The wearer of an exoskeleton stands on a flat metal plate strapped under each shoe. The plate ends under the ball of the foot, and at each step the wearer rolls over that front edge. A pad is needed there.

Measured from the ankle axis, forward along the plate:
- The plate's front edge is at 135 mm. The plate is 96 mm wide there, with 14 mm corners.
- A strap passes under the plate and ends at 108.5 mm.
- A heel pad holds the plate's underside 8 mm above the floor; the plate must stand level.

At push-off, one pad carries an 80 kg wearer and the exoskeleton's 12.7 kg, about 910 N. It must grip a laboratory floor, spare it from scratches, and be easy to renew when worn. Ten a year.

Grip and a soft roll-over call for rubber. The plate must stand level, so the pad is 8 mm thick, like the space under the plate. A flat piece is enough, and I cut it from sheet by laser: no mould, and a worn pad is cut again from the same file.

It lies from 113 to 133 mm ahead of the ankle and is 92 mm wide. That keeps it 4.5 mm clear of the strap and 2 mm inside the plate's edge, so the edge doesn't peel it off when the foot scuffs. The front corners have a 12 mm radius and run parallel to the plate's.

The area is about 1,780 mm², so 910 N press it with 0.51 MPa while the plate is level. As the heel lifts, the load moves to the front edge: on the front 5 mm, about 410 mm², it is 2.2 MPa. Solid rubber bears that, but wears there first. With the pad right at the front, the foot tips late, over a soft edge 133 mm ahead of the ankle. It is glued on, because screw heads would come through to the floor as it wears.

The part in build123d (millimetres):

```python
"""Toe pad. The origin lies on the floor under the ankle axis; forward is -Y and up is +Z."""

from build123d import *

PAD_T = 8
FOOT_HALF = 48
BALL_Y, ROCKER_L = -135, 22                    # the plate ends under the ball of the foot, on a pad that it rolls over; the shoe's toe bends freely
HEEL_BACK = 84
HEEL_WIDE = 88
HEEL_R = 6
KEEP = Mode.INTERSECT


def slab(sketch, z0, z1, mode=Mode.ADD, plane=Plane.XY):
    """Extrudes a sketch between two heights over a plane."""
    return extrude(plane.offset(z0) * sketch, amount=z1 - z0, dir=plane.z_dir, mode=mode)


def block(x, y, z, mode=Mode.ADD):
    with Locations((sum(x) / 2, sum(y) / 2, sum(z) / 2)):
        Box(abs(x[1] - x[0]), abs(y[1] - y[0]), abs(z[1] - z[0]), mode=mode)


def outline(corners, radius=0):
    """A polygon with rounded corners; a corner's third figure is a radius of its own."""
    if sum(a[0] * b[1] - a[1] * b[0] for a, b in zip(corners, corners[1:] + corners[:1])) < 0:
        corners = corners[::-1]
    with BuildSketch() as sketch:
        Polygon(*[c[:2] for c in corners], align=None)
        for corner in corners:
            if r := corner[2] if len(corner) > 2 else radius:
                fillet(sketch.vertices().sort_by_distance((*corner[:2], 0))[0], r)
    return sketch.sketch


def both_sides(half):
    """The corners of an outline that is symmetric about X."""
    return half + [(x, -y, *r) for x, y, *r in half[::-1]]


def sole_plan(inset=0):
    heel = HEEL_WIDE / 2 - HEEL_R - 2
    half = [(HEEL_BACK - HEEL_R - 4, heel, 14), (0, heel, 100), (-70, FOOT_HALF, 100), (BALL_Y, FOOT_HALF, 14)]
    plan = outline([(y, x, r) for x, y, r in both_sides(half)])
    return Face(plan.wire().offset_2d(-inset)) if inset else plan


with BuildPart() as pad:
    slab(sole_plan(2), 0, PAD_T)
    block((-60, 60), (BALL_Y, BALL_Y + ROCKER_L), (0, PAD_T), KEEP)

result = pad.part
```
